- Job: carries a robot arm on a steel stand plate and houses the drive of its vertical axis. Datum: centre of the underside, z up, y to the rear.
- Plate: M8 threads at x ±76, y ±91. Two 6 mm dowels at (38, 91) and (−38, −91) stand 6 mm proud; their distance may vary by 1 mm.
- Drive: axis at y −38, seat at z 126 facing up, eight M3 screws on an 83 mm circle. Above the seat, a flange of 92 mm diameter, 18 high. Below it, a 76 mm body, then boards and plugs down to z 19.
- Turning link above: 122 mm diameter, underside at z 145.
- Rear: upright connector plate, 100 x 72, inner face at y 73, centre at z 69, screws M3 at 88 x 60. Its connectors sit 26 mm either side of centre and reach inward.
- Load: 184 N m of tilt.
- Indoors, wiped down. 100 a year, with cheap tooling.

A drive hanging in a closed column, with a cable space behind it, suits a hollow casting. At 100 a year that means sand, in A356. The underside stays open, so one core forms the whole room and the fitter can plug the drive through it.

Walls are 5 mm in the plinth and about 6 in the column, with 1.2° of draft. Just under the drive's seat the column is about 123 outside and 110 inside; 184 N m gives 3 MPa there, so casting sets that wall, not strength.

The drive sits on a milled ring 12 mm thick, enough for 6.5 mm of M3 thread. The column ends at z 144, 1 mm below the turning link.

A 180 x 210 x 14 flange takes the four M8 screws. The front dowel has a reamed hole; the rear one has a slot 8 mm long that points at it, which absorbs the 1 mm. The connector pad is milled flat round a 76 x 48 window. The milled edges of flange and column get a 0.5 mm chamfer.

CAD program (CadQuery, mm):

```python
"""Base."""

import math
import cadquery as cq

AXIS1_Y = -38
EDGE = 0.5  # chamfer on the cut edges of stand plate and base
FLANGE, FLANGE_R, BASE_BOLTS = (180, 210, 14), 8, (152, 182)
BASE_DOWEL_Y, BASE_DOWEL_DEPTH, BASE_DOWEL_SLOT = 91, 8, 8  # the front dowel stands in a hole, the rear one in a slot of this length
PLINTH_W, PLINTH_H, PLINTH_FRONT, PLINTH_BACK = 136, 113, -102, 70
COLUMN_D, COLUMN_H, DRAFT = 122, 144, 1.2
BASE_WALL, BASE_MOUTH, BASE_LEDGE = 5, 110, 12
PAD_Y, PANEL, PANEL_Z, PANEL_SCREWS, WINDOW = 73, (100, 72, 4), 69, (88, 60), (76, 48)
PAD_W, PAD_TOP = PANEL[0] + 8, PANEL_Z + PANEL[1] / 2 + 2  # the connector plate's pad: width at its foot, and height
FIT = 0.02

MEDIUM_FLANGE = (92, 13, 5, 83, 8, 3, 20, 76)  # diameter, thickness, cap thickness, bolt circle, screws, thread, screw length, body diameter
MEDIUM_FACE = MEDIUM_FLANGE[1] + MEDIUM_FLANGE[2]
PITCH = {3: 0.5}
CLEAR = {8: 9}
COUNTERBORE = {8: 14}

SLOPE = math.tan(math.radians(DRAFT))
BASE_SEAT = (0, AXIS1_Y, COLUMN_H - MEDIUM_FACE)
BASE_PANEL = cq.Plane(origin=(0, PAD_Y, PANEL_Z), xDir=(1, 0, 0), normal=(0, 1, 0))


def drill(*steps):
    """The tool for a blind hole, pointing down from z = 0. Each step is a diameter and the depth it reaches."""
    points, floor = [(0, 0)], 0
    for d, depth in steps:
        points += [(d / 2, floor), (d / 2, -depth)]
        floor = -depth
    points.append((0, floor - 0.364 * d / 2))  # a drill's point of 140 degrees
    return cq.Workplane("XZ").polyline(points).close().revolve(360, (0, 0, 0), (0, 1, 0))


def plinth(z, height, wall=0):
    """The drafted plinth, or the room inside it, with its top edge rounded."""
    r, corner = PLINTH_W / 2 - wall, 12 - wall
    centre, back = PLINTH_FRONT + PLINTH_W / 2, PLINTH_BACK - wall
    return (
        cq.Workplane("XY", origin=(0, 0, z))
        .moveTo(r, centre)
        .lineTo(r, back - corner)
        .tangentArcPoint((r - corner, back), relative=False)
        .lineTo(corner - r, back)
        .tangentArcPoint((-r, back - corner), relative=False)
        .lineTo(-r, centre)
        .threePointArc((0, centre - r), (r, centre))
        .close()
        .extrude(height, taper=DRAFT)
        .faces(">Z").edges().fillet(3)
    )


def base_body():
    """The outside, before any hollow."""
    plate = (
        cq.Workplane("XY")
        .box(*FLANGE, centered=(True, True, False))
        .edges("|Z").fillet(FLANGE_R)
    )
    plate_edges = plate.cut(plate.faces("|Z").edges().chamfer(EDGE))
    flange = (
        plate.faces(">Z").workplane()
        .rarray(*BASE_BOLTS, 2, 2)
        .cboreHole(CLEAR[8], COUNTERBORE[8], 6)
        .faces(">Z").edges(cq.selectors.RadiusNthSelector(0)).chamfer(EDGE)
    )
    column_foot = PLINTH_H - 8
    column = (
        cq.Workplane("XZ", origin=(0, AXIS1_Y, 0))
        .polyline([
            (0, column_foot),
            (COLUMN_D / 2 + SLOPE * (COLUMN_H - column_foot), column_foot),
            (COLUMN_D / 2 + SLOPE * EDGE, COLUMN_H - EDGE),
            (COLUMN_D / 2 - EDGE, COLUMN_H),
            (0, COLUMN_H),
        ])
        .close()
        .revolve(360, (0, 0, 0), (0, 1, 0))
    )
    # pad for the connector plate
    top = PAD_W / 2 - SLOPE * (PAD_TOP - FLANGE[2])
    pad = (
        cq.Workplane("XZ", origin=(0, PAD_Y, 0))
        .polyline([(-PAD_W / 2, FLANGE[2]), (PAD_W / 2, FLANGE[2]), (top, PAD_TOP), (-top, PAD_TOP)])
        .close()
        .extrude(PAD_Y - PLINTH_BACK + 6)
    )
    plinth_foot = cq.selectors.BoxSelector(
        (-PLINTH_W / 2 - 1, PLINTH_FRONT - 1, FLANGE[2] - 1),
        (PLINTH_W / 2 + 1, PLINTH_BACK + 1, FLANGE[2] + 1),
        boundingbox=True,
    )
    return (
        flange
        .union(plinth(FLANGE[2], PLINTH_H - FLANGE[2]))
        .edges(plinth_foot).fillet(2.5)
        .cut(plate_edges)
        .union(column)
        .union(pad)
    )


def base_room():
    ledge = COLUMN_H - MEDIUM_FACE - BASE_LEDGE
    column = (
        cq.Workplane("XY", origin=(0, AXIS1_Y, PLINTH_H - 20))
        .circle(COLUMN_D / 2 - BASE_WALL - 1)
        .extrude(ledge - PLINTH_H + 20)
    )
    return plinth(0, PLINTH_H - BASE_WALL, BASE_WALL - FLANGE[2] * SLOPE).union(column)


# the drive's seat
bore = MEDIUM_FLANGE[7]
seat = (
    cq.Workplane("XZ", origin=BASE_SEAT)
    .polyline([
        (0, MEDIUM_FACE),
        (BASE_MOUTH / 2 + EDGE, MEDIUM_FACE),
        (BASE_MOUTH / 2, MEDIUM_FACE - EDGE),
        (BASE_MOUTH / 2, 0),
        ((bore + 1) / 2, 0),
        (bore / 2, -0.5),
        (bore / 2, -BASE_LEDGE - 1),
        (0, -BASE_LEDGE - 1),
    ])
    .close()
    .revolve(360, (0, 0, 0), (0, 1, 0))
)
screw = drill((3, 6.5), (3 - PITCH[3], 6.5 + 3.5 * PITCH[3])).val()
mount_screws = (
    cq.Workplane("XY", origin=BASE_SEAT)
    .polarArray(MEDIUM_FLANGE[3] / 2, 90 + 60 + 180 / MEDIUM_FLANGE[4], 360, MEDIUM_FLANGE[4])
    .eachpoint(lambda place: screw.moved(place), useLocalCoordinates=True)
)

# the connector plate's window and screws
window = cq.Workplane(BASE_PANEL).rect(*WINDOW).extrude(-14).edges("|Y").fillet(8)
panel_screws = cq.Workplane(BASE_PANEL).rarray(*PANEL_SCREWS, 2, 2).circle(3 / 2).extrude(-11)

# the dowels, from below
dowel_x = BASE_BOLTS[0] / 4
front_dowel = (
    drill((6 + FIT, BASE_DOWEL_DEPTH))
    .rotate((0, 0, 0), (1, 0, 0), 180)
    .translate((-dowel_x, -BASE_DOWEL_Y, 0))
)
# the slot lies toward the front dowel, so only its flanks bear
rear_dowel = (
    cq.Workplane(cq.Plane(origin=(dowel_x, BASE_DOWEL_Y, 0), xDir=(-dowel_x, -BASE_DOWEL_Y, 0), normal=(0, 0, -1)))
    .slot2D(BASE_DOWEL_SLOT, 6 + FIT)
    .extrude(-BASE_DOWEL_DEPTH)
)

result = (
    base_body()
    .cut(base_room())
    .cut(seat)
    .cut(window)
    .cut(mount_screws)
    .cut(front_dowel)
    .cut(panel_screws)
    .cut(rear_dowel)
)
```
